An actuator closes three switch poles through one bell crank. The crank is two of these parts, 16.4 mm apart, fixed to a common hub. Positions count from the shaft's axis, crank at mid-swing.

- Hub: 27 mm seat against a 32 mm shoulder.
- Pole rod: 12 mm pin, 55.5 mm to the right. An eccentric on it puts the rod's joint at 57.5 mm.
- Bar to the other poles: 12 mm pin, 45 mm below.
- Actuator's link: 12 mm pin, 115 mm below.
- Largest forces on the whole crank, closed, as a hand trip on the bar pulls the actuator off its magnets: link 5,400 N and bar 10,350 N, sideways and opposed; rod 2,700 N downward.
- Swing: 8 degrees each way, 10,000 operations.
- The hood is 21 mm above the axis.
- Pins must line up through both parts.
- 1,000 a year.

Three pins round one shaft make an L with a short arm for the rod and a long one for link and bar. A flat plate does this, laser cut from 6.35 mm S355, which welds well to the hub.

The highest bending is at the bar's hole, not at the hub, because the bar pushes back against the link. Each plate carries half of 5,400 N on a 70 mm lever, or 189 N m. The arm is 32.6 mm wide there, less the 12 mm hole, which gives about 177 N/mm²; S355 yields at 355.

The arms therefore taper from a 38 mm boss to eyes 24 mm across, and weigh less where little bends them. The boss leaves 5.4 mm round the hub's seat and passes 2 mm under the hood. A 12 mm radius in the corner between the arms avoids a notch where both forces meet.

Welding would pull finished holes out of line, so the pin holes are cut through both plates afterwards, in one jig.

CAD program (CadQuery, mm):

```python
"""Drive plate."""

import math
import cadquery as cq

PLATE = 6.35
ROD_ARM = 57.5
BAR_ARM = 45
DRIVE_ARM = 115
PIN_D = 12
EYE_R = 12
THROW = 2
HUB_SEAT = 27
DRIVE_R = 19
boss = DRIVE_R
down = DRIVE_ARM
pins = [BAR_ARM, DRIVE_ARM]

# lean and side of the flanks, for the rod arm and the drive arm
rod_lean = (boss - EYE_R) / ROD_ARM
rod_side = math.sqrt(1 - rod_lean**2)
down_lean = (boss - EYE_R) / down
down_side = math.sqrt(1 - down_lean**2)

# inner corner, where the flanks of the two arms meet
det = rod_side * down_side - rod_lean * down_lean
corner = (boss * (rod_side - down_lean) / det, boss * (rod_lean - down_side) / det)

plate = (
    cq.Workplane("XZ")
    .moveTo(boss * rod_lean, boss * rod_side)
    .lineTo(ROD_ARM + EYE_R * rod_lean, EYE_R * rod_side)
    .threePointArc((ROD_ARM + EYE_R, 0), (ROD_ARM + EYE_R * rod_lean, -EYE_R * rod_side))
    .lineTo(*corner)
    .lineTo(EYE_R * down_side, -down - EYE_R * down_lean)
    .threePointArc((0, -down - EYE_R), (-EYE_R * down_side, -down - EYE_R * down_lean))
    .lineTo(-boss * down_side, -boss * down_lean)
    .threePointArc(
        (-boss * math.sqrt(0.5), boss * math.sqrt(0.5)),
        (boss * rod_lean, boss * rod_side),
    )
    .close()
    .extrude(PLATE / 2, both=True)
    .edges("|Y")
    .edges(cq.selectors.NearestToPointSelector((boss, 0, -boss)))
    .fillet(12)
)

holes = (
    cq.Workplane("XZ")
    .circle(HUB_SEAT / 2 + 0.05)
    .pushPoints([(ROD_ARM - THROW, 0), *[(0, -arm) for arm in pins]])
    .circle(PIN_D / 2)  # these, the hub's bore and its cross hole are cut in one jig, after welding
    .extrude(PLATE, both=True)
)

result = plate.cut(holes)
```
